We need the piece that turns a 6 bar air supply into fast outward flow all round, under a Bernoulli gripper. Take the seat in the body as datum, heights positive upward.

The body offers a 42 mm bore from 0 to 5, its mouth chamfered 0.5 mm wide and 1 mm deep, an M40×1 thread from there to 10.5, and a chamber roof at 12 where the air enters. Below the seat is a recess, 46 mm across at the datum and widening evenly to 64 mm at −5. The flow should follow that slope into a 0.5 mm gap above the sheet, which lies at −5.5. A 39 × 1.5 O-ring seals the bore. A soft disc, 5 mm across and 1 mm thick, sticks on underneath at the centre, its face at −5.3.

The supply tube has a 2.5 mm bore and can give 150 L/min. The piece must unscrew from below for cleaning. Quantity: 300 a year.

Twenty 0.4 mm jets give 2.5 mm² in all, half the tube's bore, so the pressure drop falls mostly at the jets. They tilt 10° down and meet the 29° slope at 19°, where level jets would strike it squarely enough to scatter.

The part is turned from 6061-T6 and the jets are drilled in a jig. A 45 mm head brings their mouths close to the gap. Inside, a 39 mm groove at the floor of the 35 mm bore shortens each hole to about 3 mm, within reach of so fine a drill.

The head is 4.5 mm deep and stays 1 mm off the sheet. A 0.2 mm pocket sets the soft disc at its height. The O-ring groove is 39.6 mm across, which squeezes the cord by 20% in the 42 mm bore.

Air pushes the nozzle out with 0.6 × 1385 = 830 N, and nearly 4 mm of thread holds it. Two 2 mm holes take a pin spanner.

The part in CadQuery (millimetres):

```python
"""Nozzle."""

import math
import cadquery as cq

EDGE = 0.5  # chamfer on outer edges
ROOT = 0.4  # radius in turned shoulders
GAP = 0.5  # the body's lower face to the sheet
LIP_GAP = 1  # nozzle head to the sheet
SPACER_D = 5
SPACER_T = 1
CENTRE_BACK = 0.2  # the soft disc stands back from the sheet, so that only a sheet that bows meets it
POCKET_D = SPACER_D + 0.2
RECESS_H = 5
PILOT_D = 42
NOZZLE_THREAD = 40
HEAD_D, STEM_H = 45, 11  # a wide head: the jets run only 9.5 to the gap, and reach it still fast
HEAD_H = RECESS_H + GAP - LIP_GAP
PILOT_PLAY, SPIGOT_H = 0.05, 4.5
GROOVE_D, GROOVE_W, GROOVE_Z = 39.6, 2, 2.25  # squeezes the O-ring's cord by a fifth
RELIEF_D, RELIEF_W = 38.6, 2
BORE_D, BORE_FLOOR = 35, 3
GALLERY_D, GALLERY_W = 39, 1  # a groove at the floor feeds the jets, and shortens their fine holes
JETS, JET_D = 20, 0.4  # 2.5 mm2 in all, half the bore of the supply tube; close enough to sweep the gap
JET_TILT = 10  # toward the work, so that the jets glance off the recess's cone and carry their speed into the gap
JET_DROP = HEAD_H - BORE_FLOOR - GALLERY_W / 2  # where they leave the gallery
JET_ANGLES = [360 / JETS * (k + 0.5) for k in range(JETS)]
CENTRE_POCKET = SPACER_T + CENTRE_BACK - LIP_GAP
PIN_D, PIN_DEPTH, PIN_R = 2, 1.5, 15  # for a pin spanner


def drill_point(d):
    """Length of a 118 degree drill point."""
    return d / 2 / math.tan(math.radians(59))


spigot, floor = (PILOT_D - PILOT_PLAY) / 2, BORE_FLOOR - HEAD_H
groove_lo, groove_hi = GROOVE_Z - GROOVE_W / 2, GROOVE_Z + GROOVE_W / 2
tilt = math.radians(JET_TILT)

nozzle = (
    cq.Workplane("XZ")
    .polyline([
        (0, -HEAD_H), (HEAD_D / 2 - EDGE, -HEAD_H), (HEAD_D / 2, EDGE - HEAD_H), (HEAD_D / 2, 0),
        (spigot, 0), (spigot, groove_lo), (GROOVE_D / 2, groove_lo), (GROOVE_D / 2, groove_hi),
        (spigot, groove_hi), (spigot, SPIGOT_H - EDGE), (spigot - EDGE, SPIGOT_H),
        (RELIEF_D / 2, SPIGOT_H), (RELIEF_D / 2, SPIGOT_H + RELIEF_W), (NOZZLE_THREAD / 2, SPIGOT_H + RELIEF_W),
        (NOZZLE_THREAD / 2, STEM_H - (NOZZLE_THREAD - RELIEF_D) / 2), (RELIEF_D / 2, STEM_H),
        (BORE_D / 2, STEM_H), (BORE_D / 2, floor + GALLERY_W), (GALLERY_D / 2, floor + GALLERY_W),
        (GALLERY_D / 2, floor), (0, floor),
    ])
    .close()
    .revolve(360, (0, 0, 0), (0, 1, 0))
)
nozzle = (
    nozzle.edges("%CIRCLE")
    .filter(lambda e: abs(e.Center().z) < 1e-4 and abs(e.radius() - spigot) < 1e-4)
    .fillet(ROOT)
)

jet = (
    cq.Workplane(cq.Plane(
        origin=(GALLERY_D / 2, 0, -JET_DROP), xDir=(0, 1, 0), normal=(math.cos(tilt), 0, -math.sin(tilt))))
    .workplane(offset=-JET_D)
    .circle(JET_D / 2)
    .extrude(HEAD_D - GALLERY_D)
)
for angle in JET_ANGLES:
    nozzle = nozzle.cut(jet.rotate((0, 0, 0), (0, 0, 1), angle))

pocket = cq.Workplane("XY", origin=(0, 0, -HEAD_H)).circle(POCKET_D / 2).extrude(CENTRE_POCKET)
nozzle = nozzle.cut(pocket)

pin = (
    cq.Workplane("XZ")
    .polyline([(0, 0), (PIN_D / 2, 0), (PIN_D / 2, PIN_DEPTH), (0, PIN_DEPTH + drill_point(PIN_D))])
    .close()
    .revolve(360, (0, 0, 0), (0, 1, 0))
)
for x in (PIN_R, -PIN_R):
    nozzle = nozzle.cut(pin.translate((x, 0, -HEAD_H)))

result = nozzle
```
